In a bench mixer the motor hangs shaft upwards beside the spindle it drives by a toothed belt. This part holds the motor and lets the belt be tensioned.

- Motor: 57 mm diameter, 0.7 kg, with a centring boss 25 mm across and 2 mm high, and four M4 threads 7 mm deep on a 40 mm circle, two of them on the line to the spindle.
- Support: four columns, 10 mm across, take M5 screws at 27.5 mm to each side of the motor axis and 23 mm before and behind it. Their tops are level with the motor's face.
- The motor must shift 1.5 mm either way along the line to the spindle.
- The pulley begins 5 mm above the motor's face. Walls stand 36.5 mm to each side of the axis.
- Belt pull at full power: 12 N, with constant vibration.
- 1,000 a year.

Everything this part does lies in one plane, so it is a flat plate, laser-cut from mild steel and zinc plated.

It is 4 mm thick. That leaves 1 mm below the pulley, and an M4 x 10 screw enters the motor by 6 mm of its 7. The outline is 70 x 62 mm with 6 mm corners: 1.5 mm clear of the walls on each side, and at least 3.7 mm of metal outside the slots.

The middle hole is 25.4 mm, so the motor's boss centres it with 0.2 mm all round. Four 4.5 mm holes take the motor screws. The column screws pass through slots 5.5 mm wide with 3 mm of travel, all along the line to the spindle. The motor is drawn back to tension the belt, then the screws are tightened. At full shift the motor still clears the columns by 1.4 mm.

The model, in FreeCAD:

```python
"""Motor plate."""

import FreeCAD as App
import Part
from FreeCAD import Vector
from math import cos, radians, sin

CLEAR = {3: 3.4, 4: 4.5, 5: 5.5, 6: 6.6, 8: 9}  # clearance holes, ISO 273
DRIVE_M = 5
SMALL_M = 4
MOTOR_PILOT = 25
MOTOR_PCD = 40
MOTOR_PLATE = (70, 62)
MOTOR_PLATE_T = 4
MOTOR_PLATE_R = 6
TENSION = 3
SPACERS = [(x, y) for x in (-27.5, 27.5) for y in (-23, 23)]
PILOT_HOLE = MOTOR_PILOT + 0.4


def ring_of(diameter, count, start=0):
    """Evenly spaced places on a pitch circle."""
    angles = [radians(start + 360 * i / count) for i in range(count)]
    return [(diameter / 2 * cos(a), diameter / 2 * sin(a)) for a in angles]


MOTOR_SCREWS = ring_of(MOTOR_PCD, 4)

length, width = MOTOR_PLATE
plate = Part.makeBox(length, width, MOTOR_PLATE_T, Vector(-length / 2, -width / 2, 0))
corners = [e for e in plate.Edges if abs(e.CenterOfMass.z - MOTOR_PLATE_T / 2) < 1e-6]
plate = plate.makeFillet(MOTOR_PLATE_R, corners)

# Tensioning slot, long in Y
r = CLEAR[DRIVE_M] / 2
h = TENSION / 2
outline = Part.Wire([
    Part.LineSegment(Vector(r, -h, 0), Vector(r, h, 0)).toShape(),
    Part.Arc(Vector(r, h, 0), Vector(0, h + r, 0), Vector(-r, h, 0)).toShape(),
    Part.LineSegment(Vector(-r, h, 0), Vector(-r, -h, 0)).toShape(),
    Part.Arc(Vector(-r, -h, 0), Vector(0, -h - r, 0), Vector(r, -h, 0)).toShape(),
])
slot = Part.Face(outline).extrude(Vector(0, 0, MOTOR_PLATE_T))

holes = [Part.makeCylinder(PILOT_HOLE / 2, MOTOR_PLATE_T)]
for x, y in MOTOR_SCREWS:
    holes.append(Part.makeCylinder(CLEAR[SMALL_M] / 2, MOTOR_PLATE_T, Vector(x, y, 0)))
for x, y in SPACERS:
    holes.append(slot.translated(Vector(x, y, 0)))

result = plate.cut(holes)
Part.show(result)
```
